Wanted: the hand lever that disengages a wheel's drive so that a dead vehicle can be pushed. Each vehicle has a left one and a right one, mirrored in position; four levers a year.

The shaft's axis is the datum. The shaft end is 7.96 mm round with two flats 6 mm apart, parallel to the lever's arm. The flats are 2.84 mm long, and an M3 screw and washer on the shaft's end must clamp the lever against their inner ends. A fixed stop pin, 4 mm in diameter, stands out of the case 11 mm from the axis. With the drive engaged it lies at 90 degrees to the arm. The lever must swing 110 degrees from there, away from the pin, and be stopped at both ends. A spring in the gearbox pushes back until the lever is past 90 degrees, and then holds it against the far stop.

Turning the shaft can take 6.3 N m, and the hand should need less than 100 N. The lever must also survive a 100 N pull. It sits low, inboard of the wheel, where it gets wet.

At 75 mm the hand needs 6,300 / 75 = 84 N, which sets the length. The arm is 12 mm wide with a round end.

The lever carries its own stops: an arc slot of 11 mm radius runs round the pin, and its ends allow the 110 degrees. That needs a hub of 17 mm radius, which leaves 3.9 mm outside the slot.

The flats are the hard spot. At 100 N the shaft presses on half of each: 7,500 / (2 x 2.6 x 2.84 x 1.3) = 390 MPa. Local bearing of 1.5 times yield allows 530 in S355, but only about 350 in S235, so it is S355.

A flat 3.04 mm plate, 0.2 mm more than the flats so that the screw clamps it, holds all of this in one laser-cut outline. Turned over, the same piece serves the other side. It is tumbled for the hand and zinc plated against the wet.

The model, in CadQuery:

```python
"""Freewheel lever. The slot's ends meet the stop pin: in drive, and at 110 degrees in freewheel, twenty past the dead centre of the gearbox's spring, which holds it there."""

import math

import cadquery as cq

CAM_JOURNAL = 8
LEVER_T, LEVER_L, LEVER_W, LEVER_HUB, LEVER_FLATS, LEVER_SWING, STOP_R, STOP_PIN = 3.04, 75, 12, 17, 6, 110, 11, (4, 12)


def polar(r, angle):
    a = math.radians(angle)
    return (r * math.cos(a), r * math.sin(a))


lever = (
    cq.Workplane("XY")
    .circle(LEVER_HUB)
    .extrude(LEVER_T)
    .union(
        cq.Workplane("XY")
        .center(LEVER_L / 2, 0)
        .slot2D(LEVER_L + LEVER_W, LEVER_W)
        .extrude(LEVER_T)
    )
    .edges("|Z")
    .filter(lambda e: 0 < e.Center().x < LEVER_HUB)
    .fillet(5)
)

# Slot for the stop pin
start, end = 90.5, 90 + LEVER_SWING - 0.5
middle = (start + end) / 2
inner = STOP_R - (STOP_PIN[0] + 0.2) / 2
outer = STOP_R + (STOP_PIN[0] + 0.2) / 2
stop_slot = (
    cq.Workplane("XY")
    .moveTo(*polar(inner, start))
    .threePointArc(polar(inner, middle), polar(inner, end))
    .tangentArcPoint(polar(outer, end), relative=False)
    .threePointArc(polar(outer, middle), polar(outer, start))
    .tangentArcPoint(polar(inner, start), relative=False)
    .close()
    .extrude(LEVER_T)
)

# Bore with two flats for the cam journal
bore = (
    cq.Workplane("XY")
    .circle(CAM_JOURNAL / 2 + 0.1)
    .extrude(LEVER_T)
    .intersect(cq.Workplane("XY").rect(20, LEVER_FLATS + 0.15).extrude(LEVER_T))
)

result = lever.cut(stop_slot).cut(bore)
```
